- Goes endwise into a wound stator slot. It closes the slot toward the rotor and separates the two coils inside, which belong to different phases.
- Radii from the motor axis: the slot liner's lips end at 54.0 mm and stand 4.6 mm apart; the liner's back is at 73.5 mm.
- The free lane between the coils is 3.5 mm wide. At the front, 12.4 mm is free across the slot.
- The stack is 90 mm long. End turns stand 13.3 mm beyond it at both ends.
- 200 V between phases, about 120 °C, later fixed in baked resin.
- Needed: 36,000 a year.

Both jobs fit one T-shaped section, so a single push closes the slot and parts the phases. Glass-filled PBT is extruded as a profile and sawn; nothing changes along the length.

The foot is 12 mm wide and 1.2 mm thick. It starts at 54.05 mm radius, just behind the liner's lips, and covers 3.7 mm of each. The wire therefore cannot creep round into the slot mouth.

The web is 1.5 mm thick in a 3.5 mm lane. The millimetre left on each side lets it slide past uneven turns and lets resin in. It ends at 73.3 mm, 0.2 mm short of the liner's back.

At 118 mm long, the wedge stands out 14 mm at each end, past the 13.3 mm end turns. Cut flush with the stack, it would leave neighbouring phases free to touch there. Corners are rounded by 0.4 mm.

The model, in build123d:

```python
"""Slot wedge."""

from build123d import *

LAMINATION_T = 0.5
LAMINATIONS = 180
STACK_L = LAMINATIONS * LAMINATION_T
SLOT_R0 = 53.5
SLOT_R1 = 74
LINER_T = 0.5
INSULATOR_H = 14
WEDGE_R, WEDGE_T, WEDGE_W, SEPARATOR_T, SEPARATOR_R = SLOT_R0 + LINER_T + 0.05, 1.2, 12, 1.5, SLOT_R1 - LINER_T - 0.2
WEDGE_L = STACK_L + 2 * INSULATOR_H  # its web parts the two phases of a slot, to beyond their end turns


def shape(points, plane=Plane.XY):
    """A closed outline through corners; a third number is a chamfer, or with a minus sign a radius."""
    with BuildSketch(plane) as s:
        Polygon(*[p[:2] for p in points], align=None)
        for x, y, edge in [p for p in points if len(p) > 2]:
            corner = s.vertices().sort_by_distance((x, y, 0))[0]
            chamfer(corner, edge) if edge > 0 else fillet(corner, -edge)
    return s.sketch


def mirrored(half):
    return shape(half + [(u, -v, *edge) for u, v, *edge in reversed(half)])


def wedge_profile():
    """A T: its foot shuts the slot over the liner's lips, its web is the phase separator."""
    foot = WEDGE_R + WEDGE_T
    return mirrored([(WEDGE_R, WEDGE_W / 2, -0.4), (foot, WEDGE_W / 2, -0.4), (foot, SEPARATOR_T / 2, -0.4), (SEPARATOR_R, SEPARATOR_T / 2, -0.4)])


with BuildPart() as p:
    extrude(wedge_profile(), amount=WEDGE_L, dir=(0, 0, 1))

result = p.part
```
